This is the long member of a drone's rotor arm, between a hinged socket and the motor's block. From the socket's shoulder, a spigot 17.9 mm across reaches 30 mm into it, with an M3 thread facing up at 14 mm; the motor's block has a 20.05 mm bore that begins 253 mm out and ends at 288 mm, with an M2.5 screw from above at 260 mm. The rotor, 302 mm out, lifts with 56 N, and three 3.5 mm leads and a thin one run inside with spare length in waves. The arm works in sun and spray, and 900 are needed a year at a tight price.

The two seats fix a tube of 20 mm outside and 18 mm inside, which also leaves the leads room to lie in waves. What remains to choose is the material.

The highest load on the bare tube is at the spigot's end: 56 x 272 = 15.2 N m, or 56 MPa. Phenolic laminate tube bears roughly 100 MPa and costs much less than carbon, but it won't do. With E near 7 GPa the motor rises about 20 mm and tilts about 6 degrees at full thrust, too much for steady control, and spray soaks into the laminate and eats into a margin that is only 1.8 when dry. So I chose carbon tube of the same size, with E of at least 70 GPa along the tube: the rise falls to about 2 mm and the tilt to 0.6 degrees, and 56 MPa is then a light load. The higher price has to be borne, and the arm must still be proved in flight. Wet with spray, carbon also corrodes the bare aluminium that it touches, so I ask the designers of the socket, the motor's block and the latch's base, which the M3 screw holds down on the tube, to have these anodised 15 µm thick. That takes no more than about 0.015 mm of the play in either seat. The glue that bonds the tube also coats its cut ends and the walls of its holes, to seal them.

The tube is sawn to 287.5 mm, 0.5 mm short of the far seat's floor, so the screw and not the saw cut sets the motor's distance.

Its holes, 3.2 and 2.6 mm, fit closely round their screws. They pierce the top wall only, and both lie where a seat supports the tube.

The part in FreeCAD (millimetres):

```python
"""Arm tube: carbon, with E of at least 70 GPa along it. Glue seals its cut ends and holes."""

import FreeCAD as App
import Part
from FreeCAD import Vector

X = Vector(1, 0, 0)
Z = Vector(0, 0, 1)
SLIM_PIN_HOLE = 2.6
PIN_HOLE = 3.2
FOLD_R = 210
SOCKET_END = 18
ARM_OD, ARM_ID = 20, 18
TUBE_SCREW_X = 32
MOTOR_R = 530
TONGUE_SCREW_X = -42
TUBE_END_X = -14
ARM_L = MOTOR_R + TUBE_END_X - FOLD_R - SOCKET_END - 0.5  # ends short of the seat's floor: the screw places the block

ARM_PINS = [(TUBE_SCREW_X - SOCKET_END, PIN_HOLE), (MOTOR_R + TONGUE_SCREW_X - FOLD_R - SOCKET_END, SLIM_PIN_HOLE)]

part = Part.makeCylinder(ARM_OD / 2, ARM_L, Vector(0, 0, 0), X)
part = part.cut(Part.makeCylinder(ARM_ID / 2, ARM_L, Vector(0, 0, 0), X))
for x, d in ARM_PINS:
    part = part.cut(Part.makeCylinder(d / 2, ARM_OD, Vector(x, 0, 0), Z))

result = part
Part.show(result)
```
